- Job: take the air pressure in a 12 mm bore and clamp a ring stack onto the piston rod.
- Datum: the face against the stack, z = 0, with +z toward the cylinder's rear.
- Rod: M4 thread, ends at z = 5.5. Anaerobic adhesive locks the thread and seals it against the air.
- Seal: a waisted ring, 12 x 8 x 1.4 mm. It must run on the honed bore, which ends at z = 4.5 in the worst overtravel.
- Rear cap: comes to z = 8.45 in the worst overtravel.
- Tightening: 1 N·m, about 1,250 N, from the rear, against 5 mm spanner flats on the rod, just ahead of the stack. The rod's sealing surface can't be gripped. The piston's own grip must also hold the rod while its other end is tightened, as the flats are then inside the bore.
- Pressure: 0.7 MPa in service, 1.05 MPa proof.
- Greased, -10 to 60 °C. Quantity 6,000 a year.

Air loads the piston with only 1.05 × 113 = 119 N, so tightening governs. The M4 thread is 5.5 mm long, as far as the rod reaches, and takes the 1,250 N in 6061-T6.

The body is 11.8 mm across, 0.1 mm clear of the bore all round. The seal groove is in the middle: 8 mm root, 1.8 mm wide, with 1.85 mm of land on each side. It ends at z = 3.65, so the seal stays on honed bore even in overtravel.

For the key there is a 9 mm boss behind the body with a 5 mm hexagon socket, 2 mm deep. The total length is 7.5 mm, which leaves 0.95 mm to the cap at worst. A socket needs no grip on the lands or on the rod's sealing surface.

Seat face, thread, lands and groove are turned in one chucking, so that they run true to each other. The socket is then broached.

The part in build123d (millimetres):

```python
"""Piston."""

from build123d import *

LEAD_IN = 0.3
EDGE = 0.2
KEY_PLAY = 0.05  # of a hexagon socket
MOUTH_D = 13
ROD_M = 4
PISTON_D, PISTON_L = 11.8, 5.5
PISTON_BOSS_D, PISTON_BOSS_L, PISTON_SOCKET = 9, 2, 5  # for a hexagon key
PISTON_SEAL_D = 8
PISTON_GROOVE_W = 1.8
UP = (Align.CENTER, Align.CENTER, Align.MIN)


def facing(normal, points):
    """Places for holes that enter a face with this outward normal."""
    return Locations(*[Plane(point, z_dir=normal) for point in points])


def chamfered_hole(d, depth):
    CounterSinkHole(d / 2, d / 2 + EDGE, depth, 90)


def half_section(points):
    """The section of a round piece about Z, from (radius, z) corners."""
    with BuildSketch(Plane.XZ) as section:
        Polygon(*points, align=None)
    return section.sketch


def hexagon(across_flats, z):
    with BuildSketch(Plane.XY.offset(z)) as outline:
        RegularPolygon(across_flats / 2, 6, major_radius=False)
    return outline.sketch


def rims(part, axis):
    """The outer edges of a piece's two end faces."""
    ends = part.faces().filter_by(axis).sort_by(axis)
    return ends[0].outer_wire().edges() + ends[-1].outer_wire().edges()


def collar(d, bore, length, edge=EDGE):
    with BuildPart() as ring:
        Cylinder(d / 2, length, align=UP)
        chamfer(rims(ring, Axis.Z), edge)
        Hole(bore / 2)
    return ring.part


def groove_section(root_d, z, width):
    return half_section([(root_d / 2, z), (MOUTH_D, z), (MOUTH_D, z + width), (root_d / 2, z + width)])


with BuildPart() as piston:
    add(collar(PISTON_D, ROD_M, PISTON_L, LEAD_IN))
    revolve(groove_section(PISTON_SEAL_D, (PISTON_L - PISTON_GROOVE_W) / 2, PISTON_GROOVE_W), Axis.Z, mode=Mode.SUBTRACT)
    with facing((0, 0, -1), [(0, 0, 0)]):
        chamfered_hole(ROD_M, PISTON_L)
    with Locations((0, 0, PISTON_L)):
        Cylinder(PISTON_BOSS_D / 2, PISTON_BOSS_L, align=UP)
    chamfer(piston.edges().sort_by(Axis.Z)[-1], LEAD_IN)
    extrude(hexagon(PISTON_SOCKET + KEY_PLAY, PISTON_L), PISTON_BOSS_L, mode=Mode.SUBTRACT)

result = piston.part
```
